Two of these a frame, 2,000 a year, close the front and rear of a drone's body ring, between corner castings that bring in the arms' bending: 524 N m in the upright plane at the worst gust. From the beam's centre, each casting has a spigot 30.7 mm wide and 55.7 mm high that starts at 60 mm and ends at a 45° face, which crosses the beam's axis at 115.9 mm, runs further out on the ring's outer side and has a 1.6 mm fillet at the spigot's root; M5 threads lie in its top and bottom at 80 and 100 mm. A socket housing hangs on the inner side from four M4 screws, 42 mm each side of the centre, 3 mm below and 19.5 mm above the axis, and the work is outdoors at -10 to 50 °C.

The spigots go inside, so the beam is a box with an opening of 31 x 56 mm. With 2 mm walls it measures 35 x 60 mm. The weakest section is at the M5 holes 80 mm out: 524 N m on 5.0 cm³ is 105 MPa, with no help counted from the spigot, and 6061-T6 yields at about 240.

It is a constant section with holes, so I saw it from extruded profile and drill it in a jig. The spigots leave only 0.3 mm in width and in height, and an opening as extruded can come out 0.4 mm small, so the profile is drawn to size over a mandrel after extrusion, with the opening at 31 x 56 mm, +0.2/0. Both ends are mitred at 45° and stop 1.6 mm short of the castings' faces, which clears the fillet at the spigot's root.

The spigots are bonded in, and eight M5 screws hold them while the adhesive sets and back it up afterwards. A 2 mm wall is too thin for an M4 thread, so the housing's four holes are 6 mm, for rivet nuts. The beam is powder coated, except inside its ends: there it is masked as far in as the spigots reach, and primed, as a bond on powder holds no better than the powder does.

The part in OpenSCAD (millimetres):

```openscad
// Cross beam.

$fn = 96;

ring_half = 172.5;  // centre line of the beams
beam_width = 35;
beam_height = 60;
beam_wall = 2;
beam_corner = 4;
block_half = 40;
root_blend = 1.6;  // round the root of each spigot
beam_half = ring_half - (block_half + root_blend) * sqrt(2);
beam_screws = [80, 100];
beam_screw_clearance = 5.5;  // M5
rivet_nut_d = 6;
housing_screws = [for (x = [-42, 42], z = [-3, 19.5]) [x, z]];
hole_depth = 4;
signs = [1, -1];
eps = 0.01;

module rounded_rectangle(width, height, r) {
    offset(r = r)
        square([width - 2 * r, height - 2 * r], center = true);
}

module tube() {
    rotate([90, 0, 90])
        linear_extrude(2 * ring_half, center = true)
            difference() {
                rounded_rectangle(beam_width, beam_height, beam_corner);
                rounded_rectangle(beam_width - 2 * beam_wall, beam_height - 2 * beam_wall, beam_corner - beam_wall);
            }
}

// The space between the two mitres, wider than the beam.
module mitres() {
    y = beam_width;
    linear_extrude(beam_height + 2, center = true)
        polygon([
            [-beam_half + y, -y],
            [beam_half - y, -y],
            [beam_half + y, y],
            [-beam_half - y, y]
        ]);
}

// A hole that goes up from the origin.
module bore(d, depth) {
    translate([0, 0, -eps])
        cylinder(d = d, h = depth + eps);
}

module beam_fixings() {
    for (end = signs, x = beam_screws, side = signs)
        translate([end * x, 0, side * beam_height / 2])
            rotate([side > 0 ? 180 : 0, 0, 0])
                bore(beam_screw_clearance, hole_depth);
}

module housing_fixings() {
    for (p = housing_screws)
        translate([p[0], -beam_width / 2, p[1]])
            rotate([-90, 0, 0])
                bore(rivet_nut_d, hole_depth);
}

difference() {
    intersection() {
        tube();
        mitres();
    }
    beam_fixings();
    housing_fixings();
}
```
